Two people work through this window of a nitrogen-filled enclosure. It also carries their four glove ports.

Requirements, from the centre of the window:
- It sits in a frame measuring 1705 x 261.6 mm between groove bottoms. The grooves are 12 mm deep and take a 5 mm pane with its rubber edging.
- Port centres lie on the horizontal centreline at ±225 and ±615 mm.
- Each port has an M200 threaded neck through the pane. A 228 mm flange with a sponge gasket clamps it from outside, and a 228 mm ring nut from inside.
- Users must see their hands through it.
- Overpressure 1 mbar.
- -20 to +70 °C, fitted at 20 °C. The frame is aluminium.
- 100 needed a year.

Clear acrylic gives the view, and a laser cuts the outline and all four holes from 5 mm sheet in one setting, with no tooling.

The pane measures 1697 x 253.6 mm, which leaves 4 mm to each groove bottom. Warming from 20 to 70 °C lengthens each half by 848 × 50 × 7×10⁻⁵ = 3 mm, so it does not jam. At -20 °C each half shrinks by 2.4 mm, and more than 5 mm of the 8 mm edge cover remains.

The port holes are 201 mm, 1 mm over the thread. They leave just 26 mm of material above and below, of which 8 mm lies in the grooves. The clamped flanges and ring nuts stiffen these narrow places. At 1 mbar the total push is only 100 Pa × 0.43 m² = 43 N. All cut-outs are round, so there are no inside corners to start cracks.

The part in build123d (millimetres):

```python
"""Front pane."""

from math import radians, sin
from build123d import *

WIDTH = 1745
HEIGHT = 690
SLOPE, SLOPE_L = 50, 490
SLOPE_SIN = sin(radians(SLOPE))
KNEE_Z = HEIGHT - SLOPE_L * SLOPE_SIN
CORE = 20
KNEE = (90 + SLOPE, 33)
FRONT_H = KNEE_Z - KNEE[1] - CORE
RAIL_L = WIDTH - 2 * CORE
THICK = 5
PANE_PLAY = 4  # room in the grooves to grow up to 70 C
PORT_PITCH = 390
STATION_X = 420
PORTS_X = [side * STATION_X + hand * PORT_PITCH / 2 for side in (-1, 1) for hand in (-1, 1)]
PORT_THREAD = 200
HOLE_PLAY = 1


def bay(width, height):
    return [(-width / 2, -height / 2), (width / 2, -height / 2), (width / 2, height / 2), (-width / 2, height / 2)]


FRONT_BAY = bay(RAIL_L, FRONT_H)


def within(outline, inset):
    with BuildSketch() as sketch:
        Polygon(*outline, align=None)
        if inset:
            offset(amount=-inset, kind=Kind.INTERSECTION)
    return sketch.sketch


outline = FRONT_BAY
thickness = THICK
holes = [(x, 0) for x in PORTS_X]
d = PORT_THREAD + HOLE_PLAY

with BuildPart() as part:
    extrude(within(outline, PANE_PLAY), thickness / 2, both=True)
    if holes:
        with Locations(*holes):
            Hole(d / 2)

result = part.part
```
